The battery of an outdoor machine sits behind a hatch in its underside, and the joint has to keep out hose water and splashes from wet grass. All positions are from the hatch's centre, in mm.
- Hatch: flat, 148 × 90, corner radius 6, held by four screws at (±66, ±26).
- Round each screw the hatch has a spacer, 7 across, which fixes the gap to the machine's flat underside at 2.5.
- Opening: 112 × 76, corner radius 3. The hatch's battery tray, 97.4 × 73.4, passes through it.
- The hatch is a 3 mm plastic plate and must not bow between its screws.
- It is opened only when the battery is changed, after some years.
- Needed: 20,000 a year.

A thin plastic hatch with four screws can't press hard, so the seal has to be soft: closed-cell EPDM foam, which also soaks up no water. The shape is flat, so a steel-rule die cuts it from sheet.

The sheet is 4 mm thick. The spacers stop the hatch at 2.5 mm, which squeezes the foam by 38%, however hard the screws are tightened.

The outline follows the hatch. The opening is 113 × 77 mm, 0.5 mm larger all round than the hole in the machine, so no foam hangs into the tray's way. This leaves a strip 17.5 mm wide at the ends and 6.5 mm along the long sides. Four 7.5 mm holes slip over the spacers and hold the gasket in place while the hatch is fitted. At least 4 mm of foam remains round each hole.

The part in FreeCAD (millimetres):

```python
"""Hatch gasket. Closed-cell EPDM foam, soft enough not to bow the hatch."""

import FreeCAD as App
import Part
from FreeCAD import Vector

BAY_Y = 68
BAY_W = 112
BAY_L = 76
HATCH_W = 148
HATCH_L = 90
GASKET_T = 4
HATCH_SCREWS = [(x, BAY_Y + y) for x in (-66, 66) for y in (-26, 26)]
GASKET_HOLE_D = 7.5


def rounded_plate(width, length, radius):
    """Plate of the gasket's thickness, centred on the origin, with rounded corners."""
    plate = Part.makeBox(width, length, GASKET_T, Vector(-width / 2, -length / 2, 0))
    corners = [e for e in plate.Edges if e.BoundBox.ZLength > GASKET_T / 2]
    return plate.makeFillet(radius, corners)


gasket = rounded_plate(HATCH_W, HATCH_L, 6)
opening = rounded_plate(BAY_W + 1, BAY_L + 1, 3)
holes = [
    Part.makeCylinder(GASKET_HOLE_D / 2, GASKET_T, Vector(x, y - BAY_Y, 0))
    for x, y in HATCH_SCREWS
]
gasket = gasket.cut([opening] + holes)

result = gasket
Part.show(result)
```
